The pool robot's battery and board live in a sealed tub, and this cover is the only way in. Datum: centre of the tub's opening, on its flange; x astern, z up.

- Opening 90 x 174, corners 6, its upper edge chamfered 0.4. A 3 mm cord lies 3.2 outside it in a groove 2.25 deep. 2.9 mm screws at x/y ±53.7/±25, ±53.7/±75, ±23/±95.7.
- The 0.6 kg box hangs by the cover from seats at z 15: x/y -25/±38 and 34/±44, 2.9 mm screws from above.
- A 46 mm hatch, centred at x 5, lies at z 39 to 41. Button and USB socket, M12 with 18 mm bezels, must be reached through it.
- Eight M8 sockets with 10 mm plugs, reachable from ahead; one M12 vent.
- Board underneath: 2.2 mm screws at ±34/±26, upper face at z -9.

IPX7: 1 m of water presses with about 170 N. Lithium cells inside. 20,000 a year.

Everything depends on the cover staying flat on the cord, which it squeezes from 3 to 2.25 mm, a quarter. The screws are up to 50 mm apart, so a plain 2.5 mm plate could bow between them. A lip 8 mm deep runs round just inside the opening and two ribs, 6 mm deep, cross it. Water outside pushes the cover on to the seal, so the cord's own push between screws is the worse case.

I mould it in PC-ABS V0: tough, stable, and slow to burn beside lithium cells.

A hollow turret rises to z 30 and brings button and USB socket up under the hatch, 24 mm apart, so both bezels lie within its 46 mm. Four posts reach z 15 for the hanging screws; their pilots are blind, so these screws don't pierce the box. Four more hang down 9 mm for the board. The eight M8 holes sit in the front half, toward the hand.

The part in CadQuery (millimetres):

```python
"""Box cover, in the whole robot's coordinates: the brief's datum lies at x 169, y 0, z 108."""

import math
import cadquery as cq

WALL = 2.2
RIB_DRAFT = 0.6
INSIDE_R = WALL / 2  # INSIDE_R rounds every inside corner of this part, the ribs' roots too
PILOT = 2.4
CLEAR = 3.3
SMALL_PILOT = 1.8
BOSS = 6
HATCH_X = 174
BOX_HANGERS, HANGER_Z = [(x, side * y) for x, y in ((144, 38), (203, 44)) for side in (1, -1)], 123
BOX, BOX_Z, BOX_FLANGE, COVER_THICK = (124, 214, -87, 87), (60, 108), 12.5, 2.5
BOX_X = (BOX[0] + BOX[1]) / 2
COVER_Z = BOX_Z[1] + COVER_THICK
COVER_LIP, COVER_RIB, COVER_RIB_Y = 8, 6, 50  # they keep the cover flat between its screws
BOX_SCREWS = [(x, y) for x in (BOX[0] - 8.7, BOX[1] + 8.7) for y in (-75, -25, 25, 75)] + [(x, y) for x in (146, 192) for y in (BOX[2] - 8.7, BOX[3] + 8.7)]
LEAD_SOCKETS = {"starboard sensor": (135, 61), "starboard lamp": (135, 76), "roller": (154, 61), "starboard thruster": (154, 76),
                "port sensor": (135, -61), "port lamp": (135, -76), "solar": (154, -61), "port thruster": (154, -76)}
LEAD_THREAD = 8
VENT_AT = (192, 73)
TURRET, TURRET_Z, PORT_Y, PANEL_THREAD = (HATCH_X - 17, HATCH_X + 17, -29, 29), 138, 12, 12
BOARD_Z = 99
BOARD_SCREW = (34, 26)


def lean(depth, draft):
    return abs(depth) * math.tan(math.radians(draft))


def inset(span, r, by):
    """A rounded rectangle over the span (x0, x1, y0, y1), moved inward (outward if negative)."""
    x0, x1, y0, y1 = span
    return cq.Sketch().rect(x1 - x0 - 2 * by, y1 - y0 - 2 * by).vertices().fillet(r - by)


def pad(span, r, by, start, end, draft):
    """An inset rounded rectangle lofted from start to end, tapering by draft."""
    foot = inset(span, r, by)
    top = inset(span, r, by + lean(end - start, draft)).moved(cq.Location(cq.Vector(0, 0, end - start)))
    middle = ((span[0] + span[1]) / 2, (span[2] + span[3]) / 2, start)
    return cq.Workplane("XY", origin=middle).placeSketch(foot, top).loft(ruled=True)


def pegs(points, start, end, d):
    """Round bosses or holes of diameter d at their start, tapering by RIB_DRAFT."""
    length = abs(end - start)
    way = cq.Vector(0, 0, math.copysign(1, end - start))
    cone = cq.Solid.makeCone(d / 2, d / 2 - lean(length, RIB_DRAFT), length, cq.Vector(0, 0, 0), way)
    return cq.Workplane("XY", origin=(0, 0, start)).pushPoints(points).eachpoint(lambda loc: cone.moved(loc), True)


def turret(depth):
    return pad(TURRET, (TURRET[1] - TURRET[0]) / 2 - 0.05, depth, BOX_Z[1] - depth / 4, TURRET_Z - depth, 1.5)


def inside(at, span):
    return span[0] < at.x < span[1] and span[2] < at.y < span[3]


def is_inside_corner(edge):
    """Whether two faces fold toward each other at this edge."""
    at = edge.Center()

    def level(z):
        return abs(at.z - z) < 0.01

    if level(COVER_Z):  # roots of the turret and the hangers' bosses
        return inside(at, BOX)
    if level(low):  # roots of the lip, the ribs and the board's bosses
        return inside(at, BOX) and not inside(at, TURRET)
    if level(low - COVER_RIB):  # ends of the ribs' lower faces
        return edge.Length() < 2
    # upright corners between ribs and lip, and the turret's ceiling
    return level(low - COVER_RIB / 2) or level(TURRET_Z - COVER_THICK)


low = BOX_Z[1]
board_screws = [(BOX_X + a * BOARD_SCREW[0], b * BOARD_SCREW[1]) for a in (1, -1) for b in (1, -1)]

lip = pad(BOX, 6, 0.7, low, low - COVER_LIP, RIB_DRAFT).cut(pad(BOX, 6, 2.7, low, low - COVER_LIP - 1, -RIB_DRAFT))

rib_length, rib_width, rib_lean = BOX[1] - BOX[0] - 2, 1.8, lean(COVER_RIB, RIB_DRAFT)
rib = (
    cq.Workplane("XY", origin=(BOX_X, COVER_RIB_Y, low))
    .rect(rib_length, rib_width)
    .workplane(offset=-COVER_RIB)
    .rect(rib_length - 2 * rib_lean, rib_width - 2 * rib_lean)
    .loft(ruled=True)
)

cover = (
    cq.Workplane("XY", origin=(BOX_X, 0, low))
    .placeSketch(inset(BOX, 6, -BOX_FLANGE))
    .extrude(COVER_THICK)
    .union(turret(0))
    .union(lip)
    .union(rib)
    .union(rib.mirror("XZ"))
    .union(pegs(BOX_HANGERS, COVER_Z, HANGER_Z, BOSS + 0.3))
    .union(pegs(board_screws, low, BOARD_Z, 5))
    .cut(turret(COVER_THICK))
)
cover = cover.edges().filter(is_inside_corner).fillet(INSIDE_R)

# cored holes for thread-forming screws
cover = cover.cut(pegs(BOX_HANGERS, HANGER_Z + 0.3, HANGER_Z - 11.5, PILOT))
cover = cover.cut(pegs(board_screws, BOARD_Z - 0.3, BOARD_Z + 9, SMALL_PILOT))

cover = (
    cover.copyWorkplane(cq.Workplane("XY", origin=(0, 0, COVER_Z)))
    .pushPoints(BOX_SCREWS)
    .hole(CLEAR, 5)
    .pushPoints([VENT_AT])
    .hole(PANEL_THREAD + 0.2, 5)
    .pushPoints(list(LEAD_SOCKETS.values()))
    .hole(LEAD_THREAD + 0.2, 5)
)
cover = (
    cover.copyWorkplane(cq.Workplane("XY", origin=(0, 0, TURRET_Z)))
    .pushPoints([(HATCH_X, PORT_Y), (HATCH_X, -PORT_Y)])
    .hole(PANEL_THREAD + 0.2, 4)
)

result = cover
```
